- Upper housing of a micro servo, and the piece it is mounted by. Datum: middle of its bottom face, y along the body, z up, mm.
- Frame: opening 23.2 x 12.4 under z 0; two 2 mm screws at y ±14.4.
- Case below: 12 x 22.8. Centring tips rise to z 0.8, outer faces at x ±5, y ±10.4.
- Output axis at y 5.4: teeth 9.3 across, z 1.7 to 6.5; bearing 8 outside, z 6.85 to 8.85, to slip out by hand; 4.9 spline passes out of the top.
- Output's lug: 39° wide, 0.5° draft from its foot, z 1.7 to 7.4, from radius 4.1 out to 5.15 up to z 4, then 4.95. Stop it 95° each way from +y.
- Pin at y -0.3: 1 across, top at z 9.1. Its gear: 9.1 across up to z 1.35, then 3.26 up to z 6.55.
- Four 1.2 thread-forming screws at x ±4.45, y ±9.85 reach z 3.6.
- Loads: 0.45 N m on a stop, 142 N on the bearing.
- 50,000 yearly.

Stops, bearing seat, pin seat and mounting tabs all lie along one pull direction, so this is a single injection moulding in PA6-GF30. It parts at the bottom face and has 1 degree of draft outside.

The tower follows what it covers: a round over the output and a lobe over the pin. The bearing's seat is 8.03 mm, a slip fit. The lug's track cuts into its lower part, so about 1.2 mm of the bearing is held all round.

The track spans 229 degrees, which is twice 95 plus the lug's 39. It ends on two posts that stand 0.11 to 0.15 mm clear of the teeth. A stall puts 94 N on 1.7 mm² there, or 55 MPa.

The tabs are 1.4 mm thick, each backed by two sloping gussets with a radius at the root. Their seats are 2.8 mm across and open to the tip by 1.9 mm, narrower than the screw. Pilot holes of 1 mm, 4.2 mm deep, take the case screws.

The model, in CadQuery:

```python
"""Top cover. The result sits on the brief's datum; the product's z, used for levels such as ROOF_Z and LUG_TOP, starts 17 mm lower."""

import cadquery as cq
from math import atan2, copysign, cos, radians, sin, sqrt, tan

WIDTH, LENGTH, CORNER = 12, 22.8, 0.7
UPPER_JOINT = 17
ROOF_Z = 22
SHOULDER_Z = 25.4
RING_Z = 26.9
DRAFT, EDGE = 1, 0.2
WALL, CASE_WALL = 0.8, 1
FIT = 0.05  # a side, at spigots and pockets
BAY_R = WIDTH / 2 - CASE_WALL
ROOM_R = BAY_R + FIT
PIN_CENTRES = 5.7
OUTPUT_Y = 5.4
PIN_Y = OUTPUT_Y - PIN_CENTRES
DECK_Z, THRUST, END_PLAY = 14.1, 0.15, 0.15  # the deck's underside; its two thrust bosses; each gear's float
DECK_FLOOR = DECK_Z + WALL
PIN_D, PIN_LENGTH = 1, 12  # hardened pin
RUN = 0.03
BREAK = 0.1  # chamfer on small edges
GEAR_Z = DECK_FLOOR + THRUST  # underside of the first and second gears
GEAR_LENGTH = {1: 2, 2: 3.5, 3: 6.5}  # the third stands on the first
CEILING_Z = GEAR_Z + GEAR_LENGTH[1] + GEAR_LENGTH[3] + END_PLAY
OUTPUT_Z, OUTPUT_FACE = GEAR_Z + GEAR_LENGTH[2] + END_PLAY, 4.8
BEARING_D = 8
BEARING_WIDTH = 2
BEARING_Z = 23.85
OUTER_RING_BORE = 7.2
RIB_LEAD = 0.4
LUG_R, LUG_ANGLE, LUG_TOP, LUG_GAP, LUG_DRAFT = (4.1, 4.95), 39, 24.4, 0.12, 0.5  # it meets each stop on 1.7 mm2: 55 MPa at stall
LUG_FOOT_R = 5.15
STOP_R, STOP_REACH = 4.8, 3  # the stop posts' inner face, and their backs from the output axis
TRAVEL, OVERTRAVEL = 90, 5  # each way; the lug stops it 5 deg past the commanded end
TOWER_R, LOBE_R, RING_R, TONGUE_R, BLEND = 5.7, 3.1, 4.55, 1.5, 0.5
COLLAR_HOLE = 5.2
GATE_Y, GATE_PIP, GATE_RING, GATE_DEPTH = 0.7, 0.6, 0.3, 0.25
TAB_SPAN, TAB_THICK, TAB_CENTRES, TAB_HOLE, TAB_SLOT, TAB_ROOT = 31.4, 1.4, 28.8, 2.8, 1.9, 0.4
GUSSET_X, GUSSET_THICK, GUSSET_TOP, GUSSET_TOE = 4.9, 1.6, 21.6, 15.3
SCREW_X = 4.45
SCREW_Y = 9.85
SCREW_PITCH = 0.4
SCREW_HOLE = 1.3
PILOT = 1
PILOT_DEPTH = 4.2
SCREW_BOSS_R = 1.2
SCREWS = [(sx * SCREW_X, sy * SCREW_Y) for sx in (-1, 1) for sy in (-1, 1)]
RELIEF = 2.9
VOID_R = 0.4


def lean(height, angle=DRAFT):
    return height * tan(radians(angle))


def cover_room(grow=0):
    """The room in either cover, between its four screw bosses."""
    boss_r = SCREW_BOSS_R - grow
    return (
        cq.Sketch()
        .rect(2 * (ROOM_R + grow), 2 * (OUTPUT_Y + ROOM_R + grow))
        .push([(x + copysign(RELIEF, x), y + copysign(RELIEF, y)) for x, y in SCREWS])
        .rect(2 * (RELIEF + boss_r), 2 * (RELIEF + boss_r), mode="s")
        .reset()
        .vertices("not (>X or <X or >Y or <Y)")
        .fillet(boss_r)
        .reset()
        .vertices(">X or <X or >Y or <Y")
        .fillet(VOID_R + grow)
        .reset()
    )


def keyhole(big, small, blend, grow=0):
    """A round on the output axis with a lobe over the gear pin."""
    big, small, blend = big + grow, small + grow, blend - grow
    # Centre of the blend at the waist, and where it meets the round
    x = small + blend
    drop = sqrt((big + blend) ** 2 - x**2)
    y = OUTPUT_Y - drop
    share = big / (big + blend)
    meet_x, meet_y = x * share, OUTPUT_Y - drop * share
    half = atan2(drop, x) / 2
    mid_x, mid_y = x - blend * cos(half), y + blend * sin(half)
    return (
        cq.Sketch()
        .segment((small, PIN_Y), (small, y))
        .arc((small, y), (mid_x, mid_y), (meet_x, meet_y))
        .arc((meet_x, meet_y), (0.0, OUTPUT_Y + big), (-meet_x, meet_y))
        .arc((-meet_x, meet_y), (-mid_x, mid_y), (-small, y))
        .segment((-small, y), (-small, PIN_Y))
        .arc((-small, PIN_Y), (0.0, PIN_Y - small), (small, PIN_Y))
        .assemble()
    )


def case_outline(length=LENGTH, grow=0):
    return (
        cq.Sketch()
        .rect(WIDTH + 2 * grow, length + 2 * grow)
        .vertices()
        .fillet(CORNER + grow)
        .reset()
    )


def drafted(outline, z0, z1, edge=0, angle=DRAFT):
    """A drafted step from z0 to z1, with its far edge rounded. outline gives the section for a growth all round."""
    near = outline(0).moved(cq.Location((0, 0, z0)))
    far = outline(-lean(z1 - z0, angle)).moved(cq.Location((0, 0, z1)))
    step = cq.Workplane("XY").placeSketch(near, far).loft(ruled=True)
    if edge:
        step = step.faces(">Z").edges().fillet(edge)
    return step


def root(plane, at, side):
    """Section of the radius at the foot of a wall that stands at a distance along the tab."""
    r = TAB_ROOT
    return (
        plane.moveTo(at - side * r, TAB_THICK)
        .lineTo(at + side * r, TAB_THICK)
        .lineTo(at + side * r, TAB_THICK + r)
        .lineTo(at, TAB_THICK + r)
        .threePointArc(
            (at - side * r * (1 - sqrt(0.5)), TAB_THICK + r * (1 - sqrt(0.5))),
            (at - side * r, TAB_THICK),
        )
        .close()
    )


def gussets():
    """The two ribs on the +y tab, with a radius all along the root between them."""
    rise, heel, inner = GUSSET_TOP - UPPER_JOINT, LENGTH / 2 - CORNER, GUSSET_X - GUSSET_THICK / 2
    middle = (heel + GUSSET_TOE) / 2
    ribs = (
        cq.Workplane("XY", origin=(0, 0, TAB_THICK))
        .pushPoints([(-GUSSET_X, middle), (GUSSET_X, middle)])
        .rect(GUSSET_THICK, GUSSET_TOE - heel)
        .extrude(rise - TAB_THICK, taper=DRAFT)
    )
    for side in (-1, 1):
        plane = cq.Workplane("XZ", origin=(0, heel, 0))
        ribs = ribs.union(root(plane, side * (inner + lean(2 * TAB_ROOT)), side).extrude(heel - GUSSET_TOE))
    wall = LENGTH / 2 - lean(TAB_THICK + 2 * TAB_ROOT)
    ribs = ribs.union(root(cq.Workplane("YZ"), wall, -1).extrude(GUSSET_X, both=True))
    slope = (
        cq.Workplane("YZ")
        .polyline([(GUSSET_TOE, TAB_THICK), (GUSSET_TOE, rise), (LENGTH / 2 - lean(rise), rise)])
        .close()
        .extrude(WIDTH / 2, both=True)
    )
    return ribs.cut(slope)


def lug_track():
    """The stop lug's track; z is the product's. Its draft starts from the output gear's underside, as on the lug and the stop posts, so that they meet over their whole height."""
    z0, foot_top, top = UPPER_JOINT, ROOF_Z - WALL, LUG_TOP + END_PLAY
    inner, outer, foot = BEARING_D / 2 - EDGE, LUG_R[1] + LUG_GAP, LUG_FOOT_R + LUG_GAP

    def shrink(z):
        return lean(z - OUTPUT_Z, LUG_DRAFT)

    track = (
        cq.Workplane("XZ", origin=(0, OUTPUT_Y, 0))
        .polyline([
            (inner + shrink(z0), z0),
            (foot - shrink(z0), z0),
            (foot - shrink(foot_top), foot_top),
            (outer - shrink(foot_top), foot_top),
            (outer - shrink(top), top),
            (inner + shrink(top), top),
        ])
        .close()
        .revolve(360, (0, 0, 0), (0, 1, 0))
    )
    # The wedge between the track's ends leans towards +y, which drafts both ends
    half = radians(180 - TRAVEL - OVERTRAVEL - LUG_ANGLE / 2)
    x, y = LENGTH * sin(half), -LENGTH * cos(half)
    wedge = (
        cq.Workplane("XY", origin=(0, OUTPUT_Y + shrink(z0) / sin(half), z0))
        .polyline([(0, 0), (-x, y), (x, y)])
        .close()
        .val()
    )
    rise = cq.Vector(0, (shrink(top) - shrink(z0)) / sin(half), top - z0)
    return track.cut(cq.Workplane(obj=cq.Solid.extrudeLinear(wedge, [], rise)))


def cover_hollow():
    """The top cover's whole hollow; z is the product's. Two posts run down from the tower's wall, just clear of the output teeth, and the lug's track ends on them."""
    gear_room = drafted(cover_room, UPPER_JOINT, ROOF_Z - WALL, EDGE)
    tower = drafted(lambda g: keyhole(STOP_R, LOBE_R - WALL, BLEND + WALL, g), OUTPUT_Z, CEILING_Z, angle=LUG_DRAFT)
    posts = (
        cq.Workplane("XY", origin=(0, OUTPUT_Y - STOP_REACH / 2, OUTPUT_Z))
        .rect(WIDTH, STOP_REACH)
        .extrude(OUTPUT_FACE)
    )
    return gear_room.cut(posts).union(tower).union(lug_track())


def cylinder(r, height, x, y, z):
    return cq.Workplane("XY", origin=(x, y, z)).circle(r).extrude(height)


def cone(r0, r1, height, x, y, z):
    return cq.Workplane(obj=cq.Solid.makeCone(r0, r1, height, cq.Vector(x, y, z)))


roof, shoulder, ring = ROOF_Z - UPPER_JOINT, SHOULDER_Z - UPPER_JOINT, RING_Z - UPPER_JOINT
seat_foot, seat_top = CEILING_Z - UPPER_JOINT, BEARING_Z + BEARING_WIDTH + END_PLAY - UPPER_JOINT
track_top, seat_r = LUG_TOP + END_PLAY - UPPER_JOINT, (BEARING_D + RUN) / 2
body = drafted(lambda g: case_outline(LENGTH, g), 0, roof, EDGE)
tabs = drafted(lambda g: case_outline(TAB_SPAN, g), 0, TAB_THICK)
grow = lean(shoulder - roof + WALL)
tower = drafted(lambda g: keyhole(TOWER_R + grow, LOBE_R + grow, BLEND, g), roof - WALL, shoulder, EDGE)
rim = lean(ring - shoulder)
crown = drafted(lambda g: keyhole(RING_R + rim, TONGUE_R + rim, BLEND, g), shoulder, ring, EDGE)
ribs = gussets()

cover = (
    body.union(tabs)
    .union(ribs)
    .union(ribs.rotate((0, 0, 0), (0, 0, 1), 180))
    .union(tower)
    .union(crown)
)

# Mounting seats, open to the tips
seat_y, slot_y = TAB_CENTRES / 2, (TAB_CENTRES + TAB_HOLE) / 2
seats = (
    cq.Workplane("XY")
    .pushPoints([(0, -seat_y), (0, seat_y)])
    .circle(TAB_HOLE / 2)
    .extrude(TAB_THICK + TAB_ROOT)
)
slots = (
    cq.Workplane("XY")
    .pushPoints([(0, -slot_y), (0, slot_y)])
    .rect(TAB_SLOT, TAB_HOLE)
    .extrude(TAB_THICK + TAB_ROOT)
)
cover = cover.cut(seats).cut(slots)

# Gear room, tower, and the stop lug's track
cover = cover.cut(cover_hollow().translate((0, 0, -UPPER_JOINT)))

# Slip seat of the bearing with its lead-ins, relief for the inner ring, hole for the spline
cover = (
    cover.cut(cylinder(seat_r, seat_top - seat_foot, 0, OUTPUT_Y, seat_foot))
    .cut(cone(seat_r + BREAK, seat_r - BREAK, RIB_LEAD, 0, OUTPUT_Y, seat_foot))
    .cut(cylinder(OUTER_RING_BORE / 2, seat_top + BREAK - seat_foot, 0, OUTPUT_Y, seat_foot))
    .cut(cylinder(COLLAR_HOLE / 2, ring, 0, OUTPUT_Y, seat_foot))
    .cut(cone(seat_r + FIT, seat_r - FIT, 2 * BREAK, 0, OUTPUT_Y, track_top))
)

# Upper seat of the gear pin
cover = (
    cover.cut(cylinder(PIN_D / 2, DECK_Z + PIN_LENGTH + END_PLAY - CEILING_Z, 0, PIN_Y, seat_foot))
    .cut(cone(PIN_D / 2 + EDGE, PIN_D / 2 - BREAK, 2 * EDGE, 0, PIN_Y, seat_foot))
)

# Pilot holes of the case screws
for x, y in SCREWS:
    cover = (
        cover.cut(cylinder(PILOT / 2, PILOT_DEPTH, x, y, 0))
        .cut(cone(SCREW_HOLE / 2, PILOT / 2, SCREW_PITCH, x, y, 0))
    )

# Recess round the pin gate
dimple = (
    cq.Workplane("XY", origin=(0, GATE_Y, ring - GATE_DEPTH))
    .circle(GATE_PIP / 2 + GATE_RING)
    .circle(GATE_PIP / 2)
    .extrude(GATE_DEPTH)
)
result = cover.cut(dimple)
```
